Above a robot's battery lies a plate with the electronics on it. It also presses the battery down through a soft sheet glued to its underside. One is made a year.

Coordinates are x from the centreline and y along the vehicle.
- Four M4 studs with posts of 7.5 mm, at x ±42, y −30 and 160.
- Two circuit boards, 76 mm wide, on M3 spacers: at x ±20, y −17 and 67, and at x ±32, y 81 and 135.
- The battery, 68 mm wide, lies right below from y −17 to 151, so nothing hard may stand out underneath there.
- A main switch with an M12 bush at (16, 170).
- Cables rise at (−14, 169) in a split grommet for a 16 mm hole. The battery's leads end in a plug too big for that hole, and the pack must come out with its plug on.

Nothing heavy stands on this plate, so 2 mm of 5052-H32 is enough. I laser-cut it flat, 100 × 220 mm, from y −38 to 182. That leaves 5.75 mm of metal between the stud holes and the nearest edges.

The spacers' screws come from below, right over the battery. Their eight holes are countersunk on the underside to 6.72 mm, so the heads lie flush. The sink is 1.66 mm deep, just within the sheet.

The plug cannot pass the 16 mm grommet hole, so I open the hole to the rear edge with a slot 8 mm wide. The leads slip out sideways once the split grommet is off, and the battery needs no unsoldering. The switch has a 12.2 mm hole beside it. Outline and slot are chamfered 0.3 mm on both faces, since wires lie against them.

The part in CadQuery (millimetres):

```python
"""Board plate."""

import cadquery as cq

EDGE = 0.3
CLEAR = {3: 3.4, 4: 4.5, 5: 5.5}
RAIL_X = 42
POST_YS = (-30, 160)
GROMMET_AT = (-14, 169)
GROMMET_HOLE_D = 16
LEAD_SLOT_W = 8
SHELF_W, SHELF_FROM, SHELF_TO, SHELF_T = 100, -38, 182, 2
DRIVER_Y = 25
DRIVER_HOLES = [(x, y) for x in (-20, 20) for y in (-42, 42)]
CONTROLLER_Y = 108
CONTROLLER_HOLES = [(x, y) for x in (-32, 32) for y in (-27, 27)]
BOARD_POSTS = [(x, y + DRIVER_Y) for x, y in DRIVER_HOLES] + [(x, y + CONTROLLER_Y) for x, y in CONTROLLER_HOLES]
SWITCH_AT = (16, 170)
SWITCH_HOLE_D = 12.2
SIDES = (1, -1)

SUNK_D = 6.72  # ISO 10642 M3
POSTS = [(side * RAIL_X, y) for side in SIDES for y in POST_YS]

# The plate, with the grommet hole open to its edge
plate = (
    cq.Workplane("XY", origin=(0, SHELF_FROM, -SHELF_T))
    .box(SHELF_W, SHELF_TO - SHELF_FROM, SHELF_T, centered=(True, False, False))
    .edges("|Z")
    .fillet(2)
    .copyWorkplane(cq.Workplane("XY"))
    .pushPoints([GROMMET_AT])
    .hole(GROMMET_HOLE_D)
    .moveTo(GROMMET_AT[0], SHELF_TO)
    .rect(LEAD_SLOT_W, 2 * (SHELF_TO - GROMMET_AT[1]))
    .cutThruAll()
)

# Chamfers the outline on both faces
plate = plate.faces("|Z").edges().chamfer(EDGE)

# Round holes, the board screws sunk from below
result = (
    plate.copyWorkplane(cq.Workplane("XY"))
    .pushPoints(POSTS)
    .hole(CLEAR[4])
    .pushPoints([SWITCH_AT])
    .hole(SWITCH_HOLE_D)
    .copyWorkplane(cq.Workplane("YX", origin=(0, 0, -SHELF_T)))
    .pushPoints([(y, x) for x, y in BOARD_POSTS])
    .cskHole(CLEAR[3], SUNK_D, 90)
)
```
